Design the guide tube of an electric cylinder, 180 a year. A piston 134 mm long, on split PTFE bands that run in a 75 mm bore, travels 400 mm inside it. At each end an end part enters the bore by 8 mm and carries a 25 mm buffer; the rear buffer also has a 6.35 mm washer.

Both end parts are 95 mm square. At each end four M8 screws on a 76 mm square hold them, reaching about 20 mm in. The rear screws also carry the leg's pull, up to 8.1 kN, and a hard stop at the front can pull on the whole length with as much.

Two magnetic switches, made for a T-slot with a 4.5 mm neck, must be adjustable along the outside. A grease nipple, M8, is needed 314 mm from the rear end, in the middle of one face. The rooms are dusty, and there is no budget for a die.

A stock cylinder profile in 6063 brings the bore, four screw ports and two T-slots on every face, so nobody pays for a die and the switches can slide anywhere. The shop saws it, taps it, hones the bore to 75 mm, squares the ends and anodises it.

The length is a sum: piston 134, travel 400, two buffers 50, washer 6.35 and two spigots 16 make 606.35 mm.

The ports are tapped M8, 24 mm deep at both ends, a little more than the screws reach. Each mouth of the bore has a 1 mm chamfer, because the split bands stand open until the bore gathers them.

The bore's thinnest wall, at a slot's corner, is 8 mm. The section is about 4,100 mm², so a front stop at 8.1 kN pulls it with only 2 MPa. The grease port goes straight through one face into the bore.

The part in build123d (millimetres):

```python
"""Barrel. z runs along the bore toward the front; the rear end stands at z = 176, so the grease port at z = 490 is 314 mm from it."""

from build123d import *

STROKE = 400
PARKED = 2
SQUARE, SQUARE_R, BORE, TIE = 95, 6, 75, 76
BARREL_Z = 176
SPIGOT_H = 8
BUFFER_T = 25
BUFFER_WASHER = (34, 73, 6.35)  # bore, outside and thickness; it spreads the load of the piston's skirt
SLOT_AT, SLOT_NECK, SLOT_W, SLOT_LIP, SLOT_DEPTH = 22, 4.5, 6.5, 1.5, 6
BORE_LEAD_IN = 1  # gathers a guide band that stands open by the depth of its groove
GREASE_Z = 490
PORT_D = 8
SCREW_PORT = 6.9  # the core of M8
PISTON_L = 134
PISTON_Z = BARREL_Z + SPIGOT_H + BUFFER_T + BUFFER_WASHER[2] + PARKED
CAP_Z = PISTON_Z - PARKED + PISTON_L + STROKE + BUFFER_T + SPIGOT_H
TAPPED = {"block": 17, "cover": 13, "barrel": 24, "piston": 16}  # depth of full thread
UP = (Align.CENTER, Align.CENTER, Align.MIN)
CUT = Mode.SUBTRACT


def corners(length, width):
    return [(i * length / 2, j * width / 2) for i, j in ((-1, -1), (1, -1), (1, 1), (-1, 1))]


TIES = corners(TIE, TIE)


def disc(d, z0, z1, mode=Mode.ADD):
    with Locations((0, 0, z0)):
        Cylinder(d / 2, z1 - z0, align=UP, mode=mode)


def bore(d, z0, z1, at=((0, 0),)):
    with Locations(*at):
        disc(d, z0, z1, CUT)


def cross_hole(d, start, way, depth):
    with Locations(Plane(start, z_dir=way)):
        Cylinder(d / 2, depth, align=UP, mode=CUT)


def rims(piece, *places, axis=Axis.Z):
    """The circular edges of these (diameter, place along the axis)."""
    return [edge for edge in piece.edges().filter_by(GeomType.CIRCLE) if any(abs(2 * edge.radius - d) < 0.005 and abs(edge.arc_center.dot(axis.direction) - at) < 0.005 for d, at in places)]


def barrel_section(bore_d=BORE):
    """The cylinder extrusion: a honed bore, four screw ports and two switch slots on each face."""
    with BuildSketch() as section:
        RectangleRounded(SQUARE, SQUARE, SQUARE_R)
        Circle(bore_d / 2, mode=CUT)
        with Locations(*TIES):
            Circle(SCREW_PORT / 2, mode=CUT)
        with PolarLocations(SQUARE / 2, 4):
            with Locations((0, -SLOT_AT), (0, SLOT_AT)):
                Rectangle(2 * SLOT_DEPTH, SLOT_NECK, mode=CUT)
                with Locations((-(SLOT_DEPTH + SLOT_LIP) / 2, 0)):
                    Rectangle(SLOT_DEPTH - SLOT_LIP, SLOT_W, mode=CUT)
    return section.sketch


with BuildPart() as barrel:
    with Locations((0, 0, BARREL_Z)):
        add(extrude(barrel_section(), CAP_Z - BARREL_Z, mode=Mode.PRIVATE))
    chamfer(rims(barrel, (BORE, BARREL_Z), (BORE, CAP_Z)), BORE_LEAD_IN)
    bore(8, BARREL_Z, BARREL_Z + TAPPED["barrel"], TIES)
    bore(8, CAP_Z - TAPPED["barrel"], CAP_Z, TIES)
    cross_hole(PORT_D, (0, SQUARE / 2, GREASE_Z), (0, -1, 0), SQUARE / 2)

result = barrel.part
```
